A control panel needs a frame that covers its cut-out, carries a sealed keypad film and holds the electronics. The cut-out is 166 x 72 mm in 1.2 mm sheet; its centre on the front face is the datum. The film with its adhesive is 168.6 x 74.6 x 0.48 mm, and its back lies 3.4 mm in front. The display shows 64 x 50 mm, centred 37.5 mm left. Five 3.5 mm key buttons come through at (45.7, 1.7), (26.7, 20.7), (64.7, 20.7), (26.7, -17.3) and (64.7, -17.3). A circuit board's face lies 5.4 mm behind. Six 2.9 mm tapping screws pass through it at x = -77, 14 and 77, y = ±26, and reach 7.2 mm beyond. Mains wiring runs nearby and users wipe the panel with ethanol. 400 a year.

Rim, recess, locating ribs and screw bosses in one piece call for injection moulding. Everything draws along one axis, so a plain two-plate tool without slides does it. ABS V0 is flame-retardant, which the mains wiring asks for.

The frame is 174 x 80 x 4 mm and overlaps the cut-out by 4 mm all round. Its recess is 0.6 mm deep, so the film lies 0.12 mm below the rim and its edge can't be picked up. Walls are about 2 mm and the web 1.8 mm, even enough to limit sink marks. The sides have 1° of draft. So have the ribs, the recess and the window and key openings, which would drag in the tool without it: the ribs thin toward their tips, by 0.05 mm a side, and the recess and the openings widen toward the front.

Six ribs enter the cut-out with 0.23 mm of play and locate the frame. Six bosses, 7 mm tall, reach back to the board. Their 7.7 mm holes leave the screws 0.5 mm short of the bottom.

The window is 64 x 50 mm. The 12 mm key openings clear the buttons and still back the film around them.

The part in build123d (millimetres):

```python
"""Bezel."""

from build123d import *

ABOVE = (Align.CENTER, Align.CENTER, Align.MIN)
BEZEL_L, BEZEL_W, BEZEL_H, BEZEL_RIM, BEZEL_WALL, CUTOUT = 174, 80, 4, 2.5, 2, (166, 72)
SCREEN_X = -37.5
SCREEN = (64, 50)
TAPE_T = 0.2
KEYS = [(45.7 + 19 * i, 1.7 + 19 * j, d) for i, j, d in ((0, 0, 19), (-1, 1, 17.5), (1, 1, 17.5), (-1, -1, 17.5), (1, -1, 17.5))]
PCB_T = 1.6
KEY_BOARD_Z = -7
BOSSES = [(x, y) for x in (-77, 14, 77) for y in (-26, 26)]
DRAFT = 0.0175  # the slope of 1 degree


def rib(length, width, height=3):
    """Reaches back from the web, and thins toward its tip by the draft."""
    thin = height * DRAFT
    Wedge(length, height, width, thin, thin, length - thin, width - thin, rotation=(-90, 0, 0), align=(Align.CENTER, Align.MIN, Align.CENTER))


FILM_Z = BEZEL_H - 0.4
BEZEL_BACK = FILM_Z - BEZEL_WALL

with BuildPart() as bezel:
    with BuildSketch():
        RectangleRounded(BEZEL_L, BEZEL_W, 3)
    extrude(amount=BEZEL_H, taper=1)
    fillet(faces().sort_by(Axis.Z)[-1].edges(), 1)
    with BuildSketch(Plane.XY.offset(FILM_Z - TAPE_T)):
        RectangleRounded(BEZEL_L - 2 * BEZEL_RIM, BEZEL_W - 2 * BEZEL_RIM, 0.5)
    extrude(amount=1, taper=-1, mode=Mode.SUBTRACT)  # the recess widens toward the front
    with BuildSketch():
        RectangleRounded(BEZEL_L - 2 * BEZEL_WALL, BEZEL_W - 2 * BEZEL_WALL, 1)
    extrude(amount=BEZEL_BACK, taper=1, mode=Mode.SUBTRACT)
    with Locations(*[(x, j * (CUTOUT[1] / 2 - 0.9), BEZEL_BACK) for x in (-60, 60) for j in (-1, 1)]):
        rib(12, 1.4)  # ribs that locate it in the cut-out
    with Locations(*[(i * (CUTOUT[0] / 2 - 0.9), 0, BEZEL_BACK) for i in (-1, 1)]):
        rib(1.4, 12)
    with Locations(*[(x, y, KEY_BOARD_Z + PCB_T) for x, y in BOSSES]):
        Cone(2.9, 3.05, BEZEL_BACK - KEY_BOARD_Z - PCB_T, align=ABOVE)
        fillet(edges().filter_by_position(Axis.Z, BEZEL_BACK - 0.01, BEZEL_BACK + 0.01).filter_by(Plane.XY), 0.5)
        Cone(1.2, 1.1, BEZEL_BACK - KEY_BOARD_Z - PCB_T + 0.7, align=ABOVE, mode=Mode.SUBTRACT)
    with BuildSketch(Plane.XY.offset(BEZEL_BACK)):  # the window and the key openings widen toward the front too
        with Locations((SCREEN_X, 0)):
            RectangleRounded(*SCREEN, 1)
    extrude(amount=BEZEL_WALL, taper=-1, mode=Mode.SUBTRACT)
    with Locations(*[(x, y, BEZEL_BACK) for x, y, _ in KEYS]):
        Cone(6, 6 + BEZEL_WALL * DRAFT, BEZEL_WALL, align=ABOVE, mode=Mode.SUBTRACT)

result = bezel.part
```
